Keep hosed sea water out of a battery box whose lid comes off for service. The seal lies on a flat steel frame round an opening of 636 x 852 mm with square corners.

The lid is drawn down by screws with 10 mm shoulders, which stop it 2.7 mm above the frame. Measured from the middle of the opening, the shoulders stand at x = ±341 (y = -330, 0, 330) and at y = ±449 (x = ±170). The seal has to stay in place when the lid is lifted, and it mustn't hang into the opening, where batteries pass. The lid is only 2 mm sheet, so don't ask for much closing force. Ten a year.

A thin lid wants a soft seal, so I use closed-cell foam, which takes up no water. At 4 mm thick it is squeezed to the 2.7 mm gap, by about a third. The screws' shoulders set that squeeze, not the person with the wrench.

The ring is 14 mm wide. Its inner edge measures 638 x 854 mm, 1 mm back from the opening along every side; its outer edge, 666 x 882 mm, stays 3 mm inside the screw shoulders. The screws therefore need no holes through the seal.

It is laser-cut from sheet in one piece, with no joint to leak at a corner. The corners are rounded, 2 mm inside and 10 mm outside. An inner radius of 4 mm would be too much: at each square corner of the opening the seal would hang in by 0.24 mm. The 2 mm keeps it 0.6 mm back there. Glue on the frame's side holds it when the lid comes off.

CAD program (CadQuery, mm):

```python
"""Lid gasket."""

import cadquery as cq

CELL = (311, 183, 340)
CELL_PLAY = 4
TRAY_T = 4
TRAY_STOP = (600, 50, 6)
CELL_PITCH = [side + CELL_PLAY + TRAY_STOP[2] for side in CELL[:2]]  # each block has a pocket of its own, and 10 of air to the next
TRAY = (2 * (CELL_PITCH[0] + TRAY_T) - TRAY_STOP[2], 860, 434)
LID_SEAL_W = 14
GASKET_T = 4
TRAY_INSIDE = (TRAY[0] - 2 * TRAY_T, TRAY[1] - 2 * TRAY_T)

opening = (
    cq.Workplane("XY")
    .rect(*(side + 2 for side in TRAY_INSIDE))
    .extrude(GASKET_T)
    .edges("|Z")
    .fillet(2)  # a radius of 4 would hang into the opening's square corners
)

result = (
    cq.Workplane("XY")
    .rect(*(side + 2 + 2 * LID_SEAL_W for side in TRAY_INSIDE))
    .extrude(GASKET_T)
    .edges("|Z")
    .fillet(10)
    .cut(opening)
)
```
